Design the cap that closes the front of a small air cylinder and carries its rod. Distances run outwards from the end of the cylinder's 32 mm bore.

- Body: a 30° cone opens from 32 to 33 mm, then a 33 mm seat. A 2.5 mm air hole enters it at 3.5; this air must reach the rod side at any cap angle.
- Retaining ring: bears on the cap at 11.1; closed for fitting, it leaves 21.6 mm free.
- Mounting face at 15, not to be passed; the ring allows 0.1 float.
- O-ring 30.5 × 1.5 seals the seat.
- Rod 11.96 mm, in a pressed bush 12 × 14 × 8.
- Rod seal: groove 16.5 × 3.8, mouth 14.5.
- Stop ring: dovetail recess 1.2 deep in the inner face, 26 mm at its floor, narrowing towards its mouth at 14° a side.
- Load: 1.28 kN outwards at 15 bar.
- Yearly need: 10,000.

Nearly every surface is round and must share the rod's axis, so the cap is turned from 6061-T6 bar, with the seats cut in one chucking, then anodised.

The outside is 32.92 mm, a slip fit, with a cone that matches the body's. A groove 3 mm wide and 29 mm in diameter lies under the air hole all the way round. Two milled flats, 29.5 mm apart, lead from it to the inner face, so the cap needs no alignment. The O-ring groove lies outboard of it; 1.2 mm of depth squeezes the cord 20%.

The bush seat starts behind the stop ring's recess and ends at a 0.8 mm thick shoulder with a 12.5 mm hole, which sets the bush's depth. The rod seal's groove follows, mostly inside a 20 mm nose that the closed retaining ring clears by 0.8 mm a side. The nose ends at 14.6 mm, which leaves 0.3 mm to the mounting face after float.

The part in CadQuery (millimetres):

```python
"""Front cap."""

from math import radians, tan
import cadquery as cq

BORE, STROKE = 32, 15
PLAY = 0.04  # running and slip fits, off the shaft
CHAMFER, BREAK = 0.5, 0.2  # on turned edges
LEAD_ANGLE = 30
LENGTH = 48
PORT_EDGE = 8.5
PORTS = (PORT_EDGE, LENGTH - PORT_EDGE)
PASSAGE_SHIFT = 3
GLAND_DEPTH = 1.2
GLAND_W = 2
BUFFER_D = 26
BUFFER_SEAT = 1.2
BUFFER_PROUD = 1
DOVETAIL = 14
PISTON_L = 12
SEAT_D = 33
NOSE_D = 20
NOSE_SETBACK = 0.4
CAP_D, CAP_LAND = SEAT_D - 2 * PLAY, 2.4
AIR_GROOVE_D, AIR_GROOVE_W, AIR_FLATS = 29, 3, 29.5
RING_GROOVE_W = 1.3
RING_MARGIN = 2.6
BUSH_D = 14
BUSH_L = 8
LAND_D = 12.5
WIPER_D = 16.5
WIPER_GROOVE_W = 3.8
WIPER_MOUTH = 14.5
NOSE_LIP = 0.8
REAR_WALL = 4
PISTON_Z = REAR_WALL + BUFFER_PROUD
SHOULDER_Z = PISTON_Z + PISTON_L
CAP_Z = SHOULDER_Z + STROKE + BUFFER_PROUD
RING_Z = LENGTH - RING_MARGIN - RING_GROOVE_W
CAP_L, CAP_SHOULDER = LENGTH - NOSE_SETBACK - CAP_Z, RING_Z - CAP_Z
CAP_CONE = (CAP_D - BORE) / 2 / tan(radians(LEAD_ANGLE))
AIR_GROOVE_Z = PORTS[1] - PASSAGE_SHIFT - AIR_GROOVE_W / 2 - CAP_Z
CAP_GLAND = CAP_SHOULDER - CAP_LAND - GLAND_W
WIPER_GROOVE_Z = CAP_L - NOSE_LIP - WIPER_GROOVE_W


def ring(outer, inner, start, length):
    """A collar about the axis, or a plain disc if inner is 0."""
    face = cq.Workplane("XY", origin=(0, 0, start)).circle(outer / 2)
    if inner:
        face = face.circle(inner / 2)
    return face.extrude(length)


def rim(part, diameter, z):
    """The round edge of this diameter at this height."""
    return part.edges("%CIRCLE").filter(
        lambda edge: abs(edge.Center().z - z) < 0.01 and abs(2 * edge.radius() - diameter) < 0.01
    )


# Seating cone, register, nose
cap = (
    cq.Workplane("XZ")
    .polyline([(0, 0), (BORE / 2, 0), (CAP_D / 2, CAP_CONE), (CAP_D / 2, CAP_SHOULDER),
               (NOSE_D / 2, CAP_SHOULDER), (NOSE_D / 2, CAP_L), (0, CAP_L)])
    .close()
    .revolve(360, (0, 0, 0), (0, 1, 0))
)
cap = cap.cut(ring(SEAT_D, SEAT_D - 2 * GLAND_DEPTH, CAP_GLAND, GLAND_W))

# A groove under the front passage and two flats lead the air in, however the cap is turned
cap = cap.cut(ring(SEAT_D, AIR_GROOVE_D, AIR_GROOVE_Z, AIR_GROOVE_W))
flats = (
    cq.Workplane("XY")
    .rarray(1, AIR_FLATS + SEAT_D, 1, 2)
    .rect(SEAT_D, SEAT_D)
    .extrude(AIR_GROOVE_Z)
)
cap = cap.cut(flats)

# Bush seat and rod seal groove
cap = (
    cap.cut(ring(LAND_D, 0, 0, CAP_L))
    .cut(ring(BUSH_D, 0, 0, BUFFER_SEAT + BUSH_L))
    .cut(ring(WIPER_D, 0, WIPER_GROOVE_Z, WIPER_GROOVE_W))
    .cut(ring(WIPER_MOUTH, 0, CAP_L - NOSE_LIP, NOSE_LIP))
)

# Dovetail recess for the front buffer
mouth_r = BUFFER_D / 2 - BUFFER_SEAT * tan(radians(DOVETAIL))
cap = cap.cut(cq.Workplane(obj=cq.Solid.makeCone(mouth_r, BUFFER_D / 2, BUFFER_SEAT)))

cap = rim(cap, NOSE_D, CAP_L).chamfer(CHAMFER)
cap = rim(cap, BUSH_D, BUFFER_SEAT).add(rim(cap, CAP_D, CAP_SHOULDER)).chamfer(BREAK)

result = cap
```
